Three of these slide radially in a gripper's head and carry the user's fingers. Radii are from the gripper's axis with the jaw open, heights from the slot's floor. The jaw closes 6 mm inward, with neighbours at 120°. The slot is 11 deep, 12 wide at the top and 17.8 wide over its lowest 4.8, before anodising, whose coat takes 0.025 of the jaw's play. A lever's round tip, 4.94 across and 6 thick, drives the jaw from below at radius 16.5 and reaches up to 7; the lever's hub, at radius 13.5, stands 0.2 above the floor. A loose cover, 0.8 thick, lies at 10.1 to 10.9 with tabs to radius 10.8, and the jaws must keep it in. Fingers take two M4 screws 13 apart, the inner at radius 23, with 6 mm sleeves sunk 2.5, and load the jaw outward with 300 N or inward with 320. Greased, a million cycles a year; 4,500 jaws.

A million greased cycles a year call for a hard, rust-free slide: 420 stainless, milled from flat bar, hardened, then ground on the guides and top.

The neck is 11.93 mm wide and the foot 4.73 high, each with 0.07 mm of play, or 0.045 once the slot is anodised. The foot's 17 mm width stays clear of the slot, so only the neck guides sideways. At 12 mm high the jaw stands 1 mm out of its slot, and fingers rest on it alone.

The lever's pocket is 5 mm wide and 7.5 high. It is milled to size before hardening, since no wheel reaches its walls. The sole is relieved on both sides of it for the lever's hub and swing.

At the inner end a 0.9 mm lip reaches over the cover, with a 1.3 mm slit below it. Closed, the lips end 3.8 mm from the axis, and neighbours stay 0.6 mm apart. Under the lip a tapered nose leads the jaw into its slot.

The model, in CadQuery:

```python
"""Jaw. X counts outward from its inner end, which stands at radius 9.8 when open; heights count from its sole."""

from math import ceil, radians, tan
import cadquery as cq

DRILL_POINT = 118
THREAD_LEAD = 0.15  # chamfer outside a thread's diameter
TAP_LEAD, TAP_ROOM = 3, 1.5  # pitches from the full thread to the tap's tip, and from there to the floor


def blind(d, pitch, full):
    """A blind thread that is full to that depth."""
    depth = round(full + TAP_LEAD * pitch, 1)
    return d, pitch, depth, ceil(round(10 * (depth + TAP_ROOM * pitch), 3)) / 10


STROKE = 6  # of the piston and of each jaw
NECK_W = 12
TEE_H = 4.8
PIVOT_R = 13.5
JAW_OPEN, JAW_L, JAW_H, JAW_EDGE = 9.8, 31, 12, 0.2
JAW_CORNER, SOLE_EDGE = 0.4, 0.3  # chamfers up the outer end's corners, and round the sole
JAW_PLAY = 0.07  # the guide's coat takes 0.025 of it
JAW_W, FOOT_W, FOOT_H = NECK_W - JAW_PLAY, 17, TEE_H - JAW_PLAY
FINGER_X, FINGER_PITCH = 13.2, 13
SLEEVE_D, SLEEVE_DEPTH = 6, 2.5  # 6 H7 for a finger's centring sleeve
FINGER_THREAD = blind(4, 0.7, 4)
LIP_T = 0.9  # the lip rides over the cover
LIP_OVER, NOSE_W, NOSE_ANGLE = 1.5, 10.8, 30  # the nose under the lip leads the jaw into its slot
TOE_X, TOE_ANGLE = 4.5, 12  # the foot's shoulders slope down to the nose, so that they enter and run on no edge
SLIT_W, SLIT_L = 1.3, 7.4
POCKET_W, POCKET_H, POCKET_R, HOOK_Z = 9.2, 7.5, 1.5, 3.9  # milled to size, since no wheel reaches its walls
RAMP_X, RAMP_D, RAMP_ANGLE = 9, 6, 30  # relief for the lever's swing, and its way into the pocket
LEVER_T = 6
TIP_SLOT = 5
POCKET_X = PIVOT_R + STROKE / 2 - JAW_OPEN


def point_length(d):
    return d / 2 / tan(radians(DRILL_POINT / 2))


def finger_hole():
    """A sleeve's seat with a tapped hole in its floor, down from the origin."""
    d, pitch, depth, drilled = FINGER_THREAD
    sleeve_r, thread_r, drill_r = SLEEVE_D / 2, d / 2, (d - pitch) / 2
    floor = -SLEEVE_DEPTH
    return (
        cq.Workplane("XZ")
        .polyline([
            (0, 0),
            (sleeve_r + THREAD_LEAD, 0),
            (sleeve_r, -THREAD_LEAD),
            (sleeve_r, floor),
            (thread_r + THREAD_LEAD, floor),
            (thread_r, floor - THREAD_LEAD),
            (thread_r, floor - depth),
            (drill_r, floor - depth),
            (drill_r, floor - drilled),
            (0, floor - drilled - point_length(2 * drill_r)),
        ])
        .close()
        .revolve(360, (0, 0), (0, 1))
    )


def nose_line(width):
    back = LIP_OVER + (width - NOSE_W) / 2 * tan(radians(NOSE_ANGLE))
    return [(back, -width / 2), (LIP_OVER, -NOSE_W / 2), (LIP_OVER, NOSE_W / 2), (back, width / 2)]


def jaw_outline(width, inner_end):
    """The neck or the foot, seen from above."""
    return inner_end + [
        (JAW_L - JAW_CORNER, width / 2),
        (JAW_L, width / 2 - JAW_CORNER),
        (JAW_L, -width / 2 + JAW_CORNER),
        (JAW_L - JAW_CORNER, -width / 2),
    ]


foot = (
    cq.Workplane("XY")
    .polyline(jaw_outline(FOOT_W, nose_line(FOOT_W)))
    .close()
    .extrude(FOOT_H)
    .faces("<Z")
    .edges()
    .chamfer(SOLE_EDGE)
)
toe = (
    cq.Workplane("XZ")
    .polyline([(TOE_X, FOOT_H), (0, FOOT_H), (0, FOOT_H - TOE_X * tan(radians(TOE_ANGLE)))])
    .close()
    .extrude(FOOT_W, both=True)
)
neck = (
    cq.Workplane("XY", origin=(0, 0, FOOT_H / 2))
    .polyline(jaw_outline(JAW_W, [(0, -JAW_W / 2), (0, JAW_W / 2)]))
    .close()
    .extrude(JAW_H - FOOT_H / 2)
    .faces(">Z")
    .edges()
    .chamfer(JAW_EDGE)
)
jaw = foot.cut(toe).union(neck)

# Inner end: a tapered nose under the lip, and the slit for the cover
nose = (
    cq.Workplane("XY")
    .polyline(nose_line(2 * FOOT_W) + [(-1, FOOT_W), (-1, -FOOT_W)])
    .close()
    .extrude(JAW_H - LIP_T)
)
slit = cq.Workplane("XY", origin=(0, 0, JAW_H - LIP_T - SLIT_W)).box(
    SLIT_L, FOOT_W, SLIT_W, centered=(False, True, False)
)
jaw = jaw.cut(nose).cut(slit)

# Pocket for the lever's tip, the channel that leads to it, and the ramp behind it
pocket = (
    cq.Workplane("XY", origin=(POCKET_X, 0, 0))
    .box(TIP_SLOT, POCKET_W, POCKET_H, centered=(True, True, False))
    .edges("|Z")
    .fillet(POCKET_R)
)
channel = cq.Workplane("XY").box(POCKET_X, POCKET_W, HOOK_Z, centered=(False, True, False))
ramp = (
    cq.Workplane("XY", origin=(RAMP_X, 0, 0))
    .slot2D(LEVER_T + RAMP_D, RAMP_D, 90)
    .extrude(FOOT_H, taper=RAMP_ANGLE)
)
jaw = jaw.cut(pocket).cut(channel).cut(ramp)

# Finger holes
for x in (FINGER_X, FINGER_X + FINGER_PITCH):
    jaw = jaw.cut(finger_hole().translate((x, 0, JAW_H)))

result = jaw
```
